Design the door that closes a drone's battery bay and carries its 10 g camera. Users open it by hand, without tools.

Datum: the hinge axis, on the centre line; "out" is away from the bay.

- Hinge: two 1.5 mm steel pins, exposed from 10.6 to 14.9 mm either side of centre.
- Opening: 29.8 mm wide, its rear edge 67.4 mm behind the axis. Its front edge is an arc of 15.8 mm radius about a point 10 mm ahead of the axis. The seat lies 0.8 mm out.
- For holding it shut: a window in the seat, 60.3 to 67.4 mm back, 13.1 mm wide, widening to 16.1 mm for its last 2.7 mm. The shell there is 0.9 mm thick, and the room behind the window is free to 11 mm in.
- Open stop: ledges 5.3 mm back and 0.8 mm in, to be met at 95 degrees.
- Free from the outside in, on either side of centre: from 10.3 to 14.9 mm, between 2.9 mm ahead of the axis and 5.3 mm back, to 7 mm in, and under the ledges on to 6.4 mm back; from 13.2 to 14.8 mm, on to 25.1 mm back, to 5 mm in.
- Camera: a flat foot 12 x 35 mm, from 19 to 54 mm back and 4.3 mm out, with screws of 1.4 mm at 28 and 51 mm back.
- Cell: its top lies 0.6 mm in; two 2 mm foam pads press on it.

It must stay shut in a crash. We need 100,000 a year.

The door has to be hinge, spring catch and camera bracket at once. Moulded ABS does all three in one piece, and the volume carries a mould with two slides for the hinge holes.

The plate is 1 mm thick and 29.4 mm wide, 0.2 mm clear on each side. Knuckles of 3.6 mm turn on the pins in 1.7 mm holes. A heel under each knuckle meets its ledge at 95 degrees.

The latch is a U spring, 12 mm wide, that dips through the window. That gives it length to bend without lengthening the door. Its fixed leg is 1.7 mm thick at the root, the bend 1.5 mm and the free leg 1.2 mm. Two barbs hook under the window's rear edge, on either side of a finger tab. Ears, 15 mm across, meet the window's shoulders and end the stroke before the spring is overbent.

A hollow plinth, 14 mm wide, lifts the camera to its height and runs back to the latch's root. Ribs under the side edges stiffen the plate behind the hinge.

The model, in CadQuery:

```python
"""Battery door. The hinge axis lies at y = -35, z = 11; y runs back from it, and z out of the bay."""

import math
import cadquery as cq

WALL, SKIN = 1, 0.9  # walls of the door, and the shell's thickness at the latch's window
CLEAR_D = 1.6
DOOR_HALF, DOOR_BACK, DOOR_H, DOOR_ARC_Y, DOOR_ARC_R, DOOR_GAP = 14.7, 32.2, 11.8, -45, 16, 0.2
DOOR_SLOTS = [(-28.5, 11), (-22, 9.3), (-15.5, 9)]  # y, inner x
HINGE_Y = -35
HINGE_H = 11
HINGE_R = 1.8
HINGE_X = 10.6
HINGE_PIN_D = 1.5
DOOR_SWING = 95
HEEL_STOP, HEEL_FRONT = (-29.7, 10.2), 2.6  # y and height of the ledges that the heels under the door's knuckles meet
FRAME_H = 12.6
LATCH_HALF, LATCH_Y, LATCH_FOOT, LATCH_CATCH = 6, 26.1, 1, 0.7
LATCH_ROOT, LATCH_BEND, LATCH_LEG = 1.7, 1.5, 1.2  # thickness of the fixed leg, the bend and the free leg
THUMB_HALF, THUMB_REACH, THUMB_H = 3.2, 3, 16.2  # the latch's finger tab
EAR_X = 7.5
FLANGE_X, FLANGE_Y, FLANGE_H = 13.4, (-30, -10), 7.6  # ribs under the door, from its hinge
PLINTH_HALF, PLINTH_Y, PLINTH_H = 7, (-18, LATCH_Y + LATCH_ROOT), 15.3  # it carries the camera's weight to the latch's root
CAMERA_SCREWS = [(0, -7), (0, 16)]


def panel(x0, x1, y0, y1, z0, z1, draft=0, r=0):
    """The rectangle at z0, drawn to z1; it narrows on the way by the draft."""
    outline = cq.Sketch().rect(x1 - x0, y1 - y0)
    if r:
        outline = outline.vertices().fillet(r)
    return (
        cq.Workplane("XY", origin=((x0 + x1) / 2, (y0 + y1) / 2, z0))
        .placeSketch(outline)
        .extrude(z1 - z0, taper=draft)
    )


def profile(points, x0, x1):
    """The outline of (y, z) points, drawn from x0 to x1."""
    return cq.Workplane("YZ", origin=(x0, 0, 0)).polyline(points).close().extrude(x1 - x0)


def rod(way, x, d, length):
    """A round on the hinge axis, from x outward; way is the side of the door."""
    return cq.Workplane("YZ", origin=(way * x, HINGE_Y, HINGE_H)).circle(d / 2).extrude(way * length)


def plinth(depth=0):
    return panel(
        depth - PLINTH_HALF, PLINTH_HALF - depth,
        PLINTH_Y[0] + depth, PLINTH_Y[1] - depth * LATCH_ROOT / WALL,
        DOOR_H + 0.5 - depth, PLINTH_H - depth,
        draft=3, r=2.5 - depth,
    )


LATCH_BARB_H = DOOR_H - SKIN - 0.05


def heel():
    """The outline of the heel under a knuckle; its rear face meets the belly's ledge when the door is open."""
    y, h = HEEL_STOP[0] - HINGE_Y, HEEL_STOP[1] - HINGE_H
    c, s = math.cos(math.radians(-DOOR_SWING)), math.sin(math.radians(-DOOR_SWING))
    root, stop = cq.Vector(1.2, -1.3), cq.Vector(y * c - h * s, y * s + h * c)
    tip = stop + (stop - root).normalized() * 0.6
    points = [(-HEEL_FRONT, 0), (0.1 - HEEL_FRONT, tip.y), (tip.x, tip.y), (root.x, root.y), (root.x, 0)]
    return [(HINGE_Y + y, HINGE_H + h) for y, h in points]


def make_flange():
    rib = profile(
        [
            (HINGE_Y, DOOR_H + 0.5),
            (HINGE_Y, FLANGE_H),
            (FLANGE_Y[0] + 5, FLANGE_H),
            (FLANGE_Y[1] - 5, FLANGE_H + 1),
            (FLANGE_Y[1], DOOR_H - 0.5),
            (FLANGE_Y[1], DOOR_H + 0.5),
        ],
        FLANGE_X, DOOR_HALF,
    ).intersect(panel(FLANGE_X, DOOR_HALF, -50, 0, DOOR_H + 0.5, 0, draft=0.6))
    knuckle = panel(HINGE_X, DOOR_HALF, HINGE_Y, FLANGE_Y[0], HINGE_H - HINGE_R, DOOR_H + WALL)
    stop = profile(heel(), HINGE_X, DOOR_HALF).intersect(
        panel(HINGE_X, DOOR_HALF, -50, 0, DOOR_H + 0.5, 0, draft=0.6)
    )
    return rib.union(knuckle).union(stop)


def make_latch():
    """A U spring with a barb on either side of its finger tab, and two ears."""
    y, foot, back, barb, tab = LATCH_Y, LATCH_FOOT, DOOR_BACK, DOOR_BACK + DOOR_GAP + LATCH_CATCH, DOOR_H + 2.6
    gap_front, gap_back, ramp = y + LATCH_ROOT + 0.15, y + LATCH_ROOT + 1.35, (back - 0.55, LATCH_BARB_H - 3.2)
    latch = profile(
        [
            (y, DOOR_H + 0.5),
            (y + 0.25, foot + 0.8),
            (y + 1, foot),
            (gap_back + 0.4, foot),
            (gap_back + LATCH_LEG, foot + 0.9),
            ramp,
            (back, LATCH_BARB_H),
            (back - 0.1, tab),
            (back - 1.1, tab),
            (back - LATCH_LEG, LATCH_BARB_H - 0.8),
            (gap_back, foot + LATCH_BEND),
            (gap_front, foot + LATCH_BEND),
            (y + LATCH_ROOT, DOOR_H + 0.5),
        ],
        -LATCH_HALF, LATCH_HALF,
    )
    barb_points = [
        ramp,
        (barb, LATCH_BARB_H - 0.8),
        (barb, LATCH_BARB_H - 0.4),
        (back, LATCH_BARB_H),
        (back - 0.8, LATCH_BARB_H - 0.8),
    ]
    for x in (THUMB_HALF, -LATCH_HALF):
        latch = latch.union(profile(barb_points, x, x + LATCH_HALF - THUMB_HALF))
    # the latch's drafted sides
    latch = latch.intersect(panel(-LATCH_HALF, LATCH_HALF, 0, 70, THUMB_H, 0, draft=0.6))
    thumb = profile(
        [
            (back - 0.5, FRAME_H),
            (back + THUMB_REACH, THUMB_H - 1.2),
            (back + THUMB_REACH, THUMB_H),
            (back + THUMB_REACH - 1, THUMB_H),
            (back - 1.1, tab),
        ],
        -THUMB_HALF, THUMB_HALF,
    )
    ears = panel(-EAR_X, EAR_X, back - 1.25, back - 0.05, LATCH_BARB_H + 0.1, tab, draft=0.6)
    return latch.union(thumb).union(ears)


def make_battery_door():
    flange = make_flange()
    door = (
        panel(-DOOR_HALF, DOOR_HALF, HINGE_Y, DOOR_BACK, DOOR_H, DOOR_H + WALL)
        .cut(cq.Workplane("XY", origin=(0, DOOR_ARC_Y, DOOR_H - 1)).circle(DOOR_ARC_R).extrude(WALL + 2))
        .union(plinth())
        .union(flange)
        .union(flange.mirror("YZ"))
    )

    # notch and window
    door = (
        door.cut(plinth(WALL))
        .cut(panel(-EAR_X - 0.5, EAR_X + 0.5, LATCH_Y + LATCH_ROOT, DOOR_BACK + 1, 10, 14))
        .cut(panel(-5, 5, -3.5, 12.5, 13, 16, r=1.5))
    )

    door = door.union(make_latch())
    for way in (1, -1):
        door = door.union(rod(way, HINGE_X, 2 * HINGE_R, DOOR_HALF - HINGE_X))

    for at, x in DOOR_SLOTS:
        door = door.cut(
            cq.Workplane("XY", origin=(0, at, 10))
            .pushPoints([(way * (x + 12.6) / 2, 0) for way in (1, -1)])
            .slot2D(12.6 - x + 1.4, 1.4)
            .extrude(4)
        )
    door = door.cut(cq.Workplane("XY", origin=(0, 0, 13)).pushPoints(CAMERA_SCREWS).circle(CLEAR_D / 2).extrude(3))
    for way in (1, -1):
        door = door.cut(rod(way, HINGE_X - 0.5, HINGE_PIN_D + 0.2, 6))
    return door


result = make_battery_door()
```
